Focusing depends on this part, which carries a 20 mm doublet along a greased, anodised aluminium bore of 25.50 mm. Heights are from the port's rim at mid-stroke: the glass is 7.5 mm thick, with its R32 front vertex at 6.56 mm and an R290 face behind, and a 3 mm long M23 x 0.5 ring presses its front on a 19 mm circle that must stay clear for light; at 10.5 mm a 6 mm hole in the bore's wall admits a 2.5 mm drive pin, which orbits 1.25 mm off centre and reaches to 11.55 mm from the optical axis, and 90 degrees round a 2.4 mm pad locks the part with up to 1,000 N. The stroke is 2.5 mm, the room is at 5 to 40 C, and the yearly need is 2,000.

The glass must stay centred while its holder slides and is squeezed from one side. Brass C360 runs well on anodised aluminium and cuts cleanly. The part is turned from tube, with the 25.45 mm outside and the 20.05 mm lens seat in one chucking, then blackened.

The middle 9 mm is 0.1 mm smaller in diameter. That covers the 6 mm hole plus the 2.5 mm stroke, with 0.25 mm spare at each end, so the sliding lands never meet the hole's edge or the pad's marks.

A cross slot 2.55 mm wide takes the pin with 0.05 mm of play and lets its sideways motion run free. The slot's floor is 0.25 mm below the pin's tip. On the pad's side the seat has a scallop 0.125 mm deep, into which the loaded wall can give before it touches the glass. A 1.1 mm lip with a 19 mm opening backs the lens.

The model, in CadQuery:

```python
"""Lens cell.

z = 0 is its mouth, 1.5 mm above the port's rim at mid-stroke, and z runs away from the port.
+x points to the drive pin and +y to the pad.
"""

from math import sqrt
import cadquery as cq

BORE_D = 25.5  # H7 once anodised
CHAMFER = 0.3
BREAK = 0.15
CONTROL_Z = 10.5
LENS_D, LENS_T = 20, 7.5
LENS_R1, LENS_R2 = 32, 290
APERTURE = 19
RING_D = 23
RING_L = 3
RING_Z = 3.5  # below the cell's mouth


def sag(radius, d):
    """Height of a lens face over the circle of diameter d."""
    return radius - sqrt(radius**2 - d**2 / 4)


CELL_D, CELL_L = BORE_D - 0.05, 16  # 0.04 to 0.08 of play, in damping grease
CELL_Z = 1.5  # in the body, at mid-stroke
WAIST_D, WAIST_L, WAIST_RAMP = CELL_D - 0.1, 9, 0.3  # keeps the pad's marks and the cross holes' edges off the two sliding lands
SEAT_D, SEAT_Z = LENS_D + 0.05, 6.9
SCALLOP_D, SCALLOP_OFFSET = 19.7, 0.3  # in the seat behind the pad: the locked wall gives into it and leaves the glass free
RELIEF_D, RELIEF_W = 23.2, 1.2
BACK_D, BACK_L = 22, 2.5  # recess behind the lip
SLOT_W, SLOT_FLOOR = 2.55, 11.3
SLOT_Z = CONTROL_Z - CELL_Z
LENS_Z = RING_Z + RING_L - sag(LENS_R1, APERTURE)
LIP_Z = LENS_Z + LENS_T - sag(LENS_R2, APERTURE)
SCALLOP_Z = LIP_Z - 0.1  # ends beside the glass's bevel
WAIST_FROM, WAIST_TO = SLOT_Z - WAIST_L / 2, SLOT_Z + WAIST_L / 2


def rims(part, *places):
    """The circular edges at the given (diameter, z)."""
    return part.edges("%CIRCLE").filter(
        lambda e: any(abs(2 * e.radius() - d) < 1e-3 and abs(e.Center().z - z) < 1e-3
                      for d, z in places))


def section(*points):
    """Half section from (diameter, z) corners."""
    return cq.Workplane("XZ").polyline([(d / 2, z) for d, z in points]).close()


cell = section(
    (RING_D, 0), (CELL_D, 0), (CELL_D, WAIST_FROM), (WAIST_D, WAIST_FROM + WAIST_RAMP),
    (WAIST_D, WAIST_TO - WAIST_RAMP), (CELL_D, WAIST_TO), (CELL_D, CELL_L), (BACK_D, CELL_L), (BACK_D, CELL_L - BACK_L),
    (APERTURE, CELL_L - BACK_L), (APERTURE, LIP_Z), (SEAT_D, LIP_Z), (SEAT_D, SEAT_Z),
    (RELIEF_D, SEAT_Z), (RELIEF_D, SEAT_Z - RELIEF_W), (RING_D, SEAT_Z - RELIEF_W),
).revolve(360, (0, 0, 0), (0, 1, 0))
cell = rims(cell, (CELL_D, 0), (CELL_D, CELL_L), (SEAT_D, SEAT_Z)).chamfer(CHAMFER)
cell = rims(cell, (RING_D, 0), (BACK_D, CELL_L)).chamfer(BREAK)

# Scallop on the lock's side
scallop = cq.Workplane("XY").center(0, SCALLOP_OFFSET).circle(SCALLOP_D / 2).extrude(SCALLOP_Z)
cell = cell.cut(scallop)

# Cross slot for the eccentric's pin
slot = (
    cq.Workplane("XY", origin=(SLOT_FLOOR, 0, SLOT_Z))
    .box(CELL_D, CELL_D, SLOT_W, centered=(False, True, True))
)
cell = cell.cut(slot)

result = cell
```
